The last wheel of a model tank's gearbox turns the track sprocket at up to 198 rpm and must pass 1.4 N m when the track jams. Its pinion has 12 teeth of module 0.8 with a profile shift of +0.3, is 5.4 mm wide, and runs 20.4 mm from the wheel's axis. The reduction is 3.25. The shaft offers a plain ground seat, 8.54 mm across and 5.6 mm long, that ends at an 11 mm shoulder; there is no key or flat. The gears run open, lightly greased. 6,000 are needed per year.

A ratio of 3.25 gives 39 teeth. At 20.4 mm the centre distance is the standard one, so the pinion's +0.3 shift needs -0.3 here.

The jam puts 1.4 N m / 15.6 mm = about 90 N on a tooth. With 5 mm of width and a form factor of 0.3 that is about 75 MPa, so C45 does without hardening. The 5 mm wheel also stays within the pinion's 5.4 mm.

The torque passes by a press fit. The bore is reamed to 8.525 mm, 0.015 mm under the seat, with a lead-in at both ends. With a friction of 0.12, a grip of only 30 MPa would already hold 1.8 N m. By the elastic sum 0.015 mm of press grips with about 100 MPa, loads the wall round the bore with about 270 MPa and holds 6 N m; a bore reamed 0.005 mm wider still holds 4 N m. A plain 8.5 mm bore would be too tight: its 0.04 mm would grip with about 270 MPa and stretch the wall with about 700 MPa, twice the yield of unhardened C45.

A ring 6 mm wide and 3 mm deep is turned out of one face to save weight. It leaves a 2 mm web, 2 mm of rim under the teeth and 2.1 mm round the bore. The teeth are hobbed and the gear is blackened.

The part in build123d (millimetres):

```python
"""Output gear."""

import math
from build123d import *

UP = (Align.CENTER, Align.CENTER, Align.MIN)
DOWN = (Align.CENTER, Align.CENTER, Align.MAX)
LEAD_IN = 0.3  # the chamfer at the mouth of a seat
STAGES = ((0.6, 12, 56), (0.6, 24, 48), (0.6, 16, 48), (0.8, 12, 39))  # module, pinion, wheel
SHIFT, BACKLASH = 0.3, 0.06
GEAR_RIM, GEAR_WEB, GEAR_RECESSES = 2, 2, (8, 6, 6, 6)  # under the roots; behind the recess in one face; the recess's width
PINION_Y = ((38.3, 43.3), (42.8, 48.4), (48.4, 54.4), (37.8, 43.2))
GEAR_Y = ((38.8, 42.8), (43.9, 48.4), (49.4, 53.9), (38, 43))
GEAR_BORE = 5
OUTPUT_BORE = 8.525  # 0.015 under the shaft's seat: a tighter press overstrains the wall round it
PINION_BORE = 2.25  # of the motor pinion; not used for this gear


def polar(centre, radius, degrees):
    return centre[0] + radius * math.cos(math.radians(degrees)), centre[1] + radius * math.sin(math.radians(degrees))


def outline(points, plane=Plane.XY):
    """A closed sketch through points; a third number rounds that corner."""
    with BuildSketch(plane) as sketch:
        with BuildLine():
            Polyline(*[corner[:2] for corner in points], close=True)
        make_face()
        for x, y, radius in (corner for corner in points if len(corner) == 3):
            fillet(sketch.vertices().sort_by_distance((x, y, 0))[0], radius)
    return sketch.sketch


def turned(points):
    """A solid of revolution about z through (radius, z) points."""
    with BuildPart() as part:
        revolve(outline(points, Plane.XZ), Axis.Z)
    return part.part


def lead_in(d, size=LEAD_IN):
    """The chamfer of a hole that goes down from z = 0."""
    return Cone(d / 2, d / 2 + size, size, align=DOWN, mode=Mode.SUBTRACT)


def tip_d(module, teeth, shift):
    return module * (teeth + 2 + 2 * shift)


def involute_gear(module, teeth, shift, plane):
    """20 degree involute teeth, the first on x."""
    pressure, pitch = math.radians(20), module * teeth / 2
    base, root, tip = pitch * math.cos(pressure), pitch - module * (1.25 - shift), tip_d(module, teeth, shift) / 2
    thick = module * (math.pi / 2 + 2 * shift * math.tan(pressure)) - BACKLASH

    def half(r):
        angle = math.acos(min(base / r, 1))
        return math.degrees(thick / 2 / pitch + math.tan(pressure) - pressure - math.tan(angle) + angle)

    radii = [root, (max(root, base) + tip) / 2 - 0.1 * module, tip]
    with BuildSketch(plane) as gear:
        with BuildLine():
            for k in range(teeth):
                up, down = [[polar((0, 0), r, 360 * k / teeth + way * half(r)) for r in radii] for way in (-1, 1)]
                ThreePointArc(*up)
                Line(up[-1], down[-1])
                ThreePointArc(*down[::-1])
                Line(down[0], polar((0, 0), root, 360 * (k + 1) / teeth - half(root)))
        make_face()
    return gear.sketch


def gear_blank(k):
    """Module, teeth, shift, width, bore and recess of the wheel of stage k, or with None of the motor pinion."""
    if k is None:
        return *STAGES[0][:2], SHIFT, PINION_Y[0][1] - PINION_Y[0][0], PINION_BORE, 0
    return STAGES[k][0], STAGES[k][2], -SHIFT, GEAR_Y[k][1] - GEAR_Y[k][0], OUTPUT_BORE if k == 3 else GEAR_BORE, GEAR_RECESSES[k]


def recess_r(module, teeth, shift, recess_w):
    """The middle of the recess in a gear's face."""
    return tip_d(module, teeth, shift) / 2 - 2.25 * module - GEAR_RIM - recess_w / 2


def spur_gear(module, teeth, shift, wide, bore, recess_w):
    with BuildPart() as gear:
        extrude(involute_gear(module, teeth, shift, Plane.XY), wide, dir=(0, 0, 1))
        Cylinder(bore / 2, wide, align=UP, mode=Mode.SUBTRACT)
        with Locations(Plane.XY.offset(wide), -Plane.XY):
            lead_in(bore)
        if recess_w:
            middle = 2 * recess_r(module, teeth, shift, recess_w)
            add(make_ring(middle - recess_w, middle + recess_w, wide - GEAR_WEB), mode=Mode.SUBTRACT)
    return gear.part


def make_ring(bore, outside, high):
    return turned([(bore / 2, 0), (outside / 2, 0), (outside / 2, high), (bore / 2, high)])


result = spur_gear(*gear_blank(3))
```
